This part ties together the four drives, battery and electronics of a small robot that wipes solar modules. Datum: robot centre on the part's underside, x forward, y left, in mm.

- Four drive brackets below: M4 screws at x ±63 and ±87, y ±18.2 and ±45.2; 3 mm spring pins at x ±75, same y.
- Gearmotors stand beyond y ±72.
- Battery below, 70 × 55.2, centred at x −10, held by 3.6 mm cable ties at x −26 and 17. Its lead is tied at the left edge, x −10.
- Board above on M3 spacers with 4.2 mm shanks: x −53.5 and 24.5, y ±24.5.
- Load carrier: M4 at x ±48, y ±45; 3 kg.
- A safety line's hook needs an 8 mm eye in front. Pulled sideways, the line must clear brackets reaching x 95. Jerk: 250 N, partly downward.
- Hand load: 150 N at x 48, putting 66 N under each front disc at y ±125.
- Outdoors, dew. Low mass matters.
- 10 a year.

The hand load sets the thickness. Each front disc pushes up with 66 N at 125 mm from the centreline, or 8.3 N m across the plate. The wings that cover the brackets are 54 mm long, so 3 mm sheet sees about 100 MPa and 2 mm would see 230, above the 190 or so at which 5052-H32 yields. At the same thickness, steel would weigh three times as much.

One flat laser-cut outline does everything, with the pin holes drilled and the spacer holes reamed. The wings are 110 mm wide for the outer screws. Between them the plate narrows to 64 mm, enough for battery and board. Notches 7 mm wide keep the ties from sliding.

A tapered nose carries the 8 mm eye at x 120, 25 mm ahead of the brackets, with 5 mm of metal in front of the hole. It widens to about 50 mm at its root, where the jerk's downward 112 N gives about 45 MPa. Tumbling removes sharp edges, and anodising deals with dew.

The model, in CadQuery:

```python
"""Chassis."""

import math
import cadquery as cq

TILT = 6  # disc against the glass, for a module at 28 degrees
WHEELBASE = 150  # between the discs' centres
TRACK = 150
UNITS = {"front left": (1, 1, 96), "front right": (1, -1, 24), "rear right": (-1, -1, 204), "rear left": (-1, 1, 300)}  # end, side, angle at which the disc stands
CLOTH_T = 6
HOOK_T = 0.5  # hook fabric
CUSHION_T = 4
BACK_H = 23
COLLAR_T = 2.5
SHANK_L = 17.5
HUB_L = 7.5
SPIDER_T = 10
SHAFT_OFFSET = 7
BOSS_L = 6.5
END_PLAY = 0.1
WASHER_T = 1.5
BRACKET_W = 40
MOTOR_REACH = 32  # from the bend to the gearbox's centre
M3_CLEAR = 3.4
M4_CLEAR = 4.5
BOLT_ROWS, BOLT_SPAN = (14, 41), 24  # the rows lie inboard of the bend
DOWEL_D = 3
CHASSIS_T, WING_L, WING_W, WAIST_W, CHASSIS_CORNER = 3, 54, 110, 64, 6  # outline in plan
CARRIER_SPAN = (96, 90)
TETHER_D, TETHER_X, NOSE_R, NOSE_ANGLE = 8, 120, 9, 30  # the tether's eye, on a nose that holds the line 35 mm ahead of the couplings
CELL_D = 18.2
CELL_COLUMNS = 3
WRAP_T = 0.3
PACK_X = -10
TIE_W = 3.6
TIE_X = (-26, 17)
LEAD_TIE_Y = 27
BOARD_X = -14.5
BOARD_HOLES = (78, 49)
STANDOFF_D = 4.2
SIN, COS = math.sin(math.radians(TILT)), math.cos(math.radians(TILT))
BACK_Z = CLOTH_T + HOOK_T + CUSHION_T  # along a disc's axis, from the cloth's face
NECK_Z = BACK_Z + BACK_H
LOWER_HUB_Z = NECK_Z + COLLAR_T + SHANK_L
UPPER_HUB_Z = LOWER_HUB_Z + 2 * HUB_L + SPIDER_T
FACE_Z = UPPER_HUB_Z + WASHER_T + END_PLAY + BOSS_L
BEND_Y = TRACK / 2 + FACE_Z * SIN - (MOTOR_REACH - SHAFT_OFFSET) * COS
PACK_W = CELL_COLUMNS * CELL_D + 2 * WRAP_T
BRACKET_BOLTS = [(-row, side * BOLT_SPAN / 2) for row in BOLT_ROWS for side in (-1, 1)]
CHASSIS_BOLTS = [(end * WHEELBASE / 2 + y, side * (BEND_Y + x)) for end, side, _ in UNITS.values() for x, y in BRACKET_BOLTS]
CHASSIS_DOWELS = [(end * WHEELBASE / 2, side * (BEND_Y - row)) for end, side, _ in UNITS.values() for row in BOLT_ROWS]
CARRIER_HOLES = [(end * CARRIER_SPAN[0] / 2, side * CARRIER_SPAN[1] / 2) for end, side, _ in UNITS.values()]
TETHER_EYE = (TETHER_X, 0)
BOARD_FIXINGS = [(i * BOARD_HOLES[0] / 2, j * BOARD_HOLES[1] / 2) for i in (-1, 1) for j in (-1, 1)]
STANDOFFS = [(BOARD_X + x, y) for x, y in BOARD_FIXINGS]


def chassis_plate():
    waist = cq.Workplane("XY").rect(WHEELBASE, WAIST_W).extrude(CHASSIS_T)
    wings = cq.Workplane("XY").rarray(WHEELBASE + BRACKET_W - WING_L, 1, 2, 1).rect(WING_L, WING_W).extrude(CHASSIS_T)
    front, apex = (WHEELBASE + BRACKET_W) / 2, TETHER_X + NOSE_R / math.sin(math.radians(NOSE_ANGLE))
    root = (apex - front) * math.tan(math.radians(NOSE_ANGLE))
    nose = cq.Workplane("XY").polyline([(front, -root), (apex, 0), (front, root)]).close().extrude(CHASSIS_T)
    plate = waist.union(wings).union(nose)
    plate = plate.edges("|Z and (not >X)").fillet(CHASSIS_CORNER)
    plate = plate.edges("|Z").edges(">X").fillet(NOSE_R)
    notches = (  # notches keep the ties in place
        cq.Workplane("XY")
        .pushPoints([(x, side * WAIST_W / 2) for x in TIE_X for side in (-1, 1)])
        .rect(TIE_W + 3.4, WAIST_W - PACK_W + 0.4)
        .extrude(CHASSIS_T)
        .edges("|Z")
        .fillet(1.5)
    )
    return plate.cut(notches)


chassis = chassis_plate()
for diameter, places in ((M4_CLEAR, CHASSIS_BOLTS + CARRIER_HOLES), (TETHER_D, [TETHER_EYE]), (DOWEL_D, CHASSIS_DOWELS), (STANDOFF_D, STANDOFFS),
                         (M3_CLEAR, [(PACK_X, LEAD_TIE_Y)])):
    chassis = chassis.faces(">Z").workplane(origin=(0, 0, CHASSIS_T)).pushPoints(places).hole(diameter)

result = chassis
```
